Our necklace chain has runs of small links, and between the runs goes one large link that makes the pattern. This note is for the large one: 22 a necklace, 6,600 a year.

At each end it passes through a small oval link of 1.0 mm round wire, set at right angles to it. That link is 3.8 mm wide outside and 1.8 mm inside, and must swing and turn freely on it. The two bearing points must be 7.6 mm apart to keep the pattern's repeat.

It should lie flat on the skin and look clearly broader than its neighbours, but can't exceed 6 mm in width. A 27 N tug passes through it and must leave no stretch. Sweat and rubbing are constant, and a coating would wear off at the ends. The workshop forms wire on a bender, without dies.

To lie flat and still look broad, the link is bent on edge from flattened wire, 1.2 mm wide in its plane and only 0.8 mm thick. It is solid 316 stainless, so wear at the ends doesn't show another colour.

Outside it is 10 x 5 mm, which gives the 7.6 mm between bearing points and stands 1.2 mm wider than the small links. The sides bow gently and run tangent into the ends, and the section is the same all round, so it can be formed on a bender.

The ends have a 0.9 mm inside radius, which takes the neighbour's 1.0 mm wire. With its corners rounded to 0.25 mm, the section measures 1.26 mm across the diagonal and turns in the 1.8 mm opening.

The seam is laser-welded in the middle of one side, away from the ends, where bending is highest. There, 19 N·mm / 0.166 mm³ would give about 115 MPa at 27 N in a straight bar. The bend is tight, 1.5 mm in mean radius for a 1.2 mm band, which raises the stress at its inside about 1.4 times, to some 160 MPa. Annealed 316 yields at about 205 MPa, so the tug leaves no stretch.

CAD program (OpenSCAD, mm):

```openscad
// Long link.

$fn = 96;

LONG_L = 10;
LONG_W = 5;
LONG_END_R = 2.1;
LONG_BAND = 1.2;
LONG_T = 0.8;
LONG_EDGE_R = 0.25;

ARC_STEPS = $fn / 2;    // segments in each arc of an oval
EDGE_STEPS = $fn / 8;   // segments in each edge fillet

// Radius of the side arc of an oval that ends in end_r.
function side_radius(half_l, half_w, end_r) =
    (pow(half_l - end_r, 2) + pow(half_w, 2) - pow(end_r, 2)) / (2 * (half_w - end_r));

// Half angle, in degrees, of the side arc of an oval that ends in end_r.
function bow(half_l, half_w, end_r) =
    asin((half_l - end_r) / (side_radius(half_l, half_w, end_r) - end_r));

// Points of an arc, without its last one, where the next arc starts.
function arc(center, r, from, to) = [
    for (i = [0 : ARC_STEPS - 1])
        let (a = from + (to - from) * i / ARC_STEPS)
            center + r * [cos(a), sin(a)]
];

// Outline of four tangent arcs, counterclockwise.
function oval(half_l, half_w, end_r) =
    let (
        angle = bow(half_l, half_w, end_r),
        side_r = side_radius(half_l, half_w, end_r),
        end_x = half_l - end_r,
        side_y = half_w - side_r
    )
    concat(
        arc([end_x, 0], end_r, angle - 90, 90 - angle),
        arc([0, side_y], side_r, 90 - angle, 90 + angle),
        arc([-end_x, 0], end_r, 90 + angle, 270 - angle),
        arc([0, -side_y], side_r, 270 - angle, 270 + angle)
    );

// Rounded section of the band: [depth inward from the outer oval, z].
function band_section() =
    let (
        near = LONG_EDGE_R,
        far = LONG_BAND - LONG_EDGE_R,
        h = LONG_T / 2 - LONG_EDGE_R,
        centers = [[far, h], [near, h], [near, -h], [far, -h]]
    )
    [
        for (c = [0 : 3], i = [0 : EDGE_STEPS])
            let (a = 90 * (c + i / EDGE_STEPS))
                centers[c] + LONG_EDGE_R * [cos(a), sin(a)]
    ];

module link() {
    section = band_section();
    m = len(section);
    n = 4 * ARC_STEPS;

    // One oval for each point of the section
    points = [
        for (s = section)
            for (p = oval(LONG_L / 2 - s[0], LONG_W / 2 - s[0], LONG_END_R - s[0]))
                [p[0], p[1], s[1]]
    ];
    faces = [
        for (j = [0 : m - 1], i = [0 : n - 1])
            let (j2 = (j + 1) % m, i2 = (i + 1) % n)
                [j * n + i, j * n + i2, j2 * n + i2, j2 * n + i]
    ];

    polyhedron(points = points, faces = faces, convexity = 4);
}

link();
```
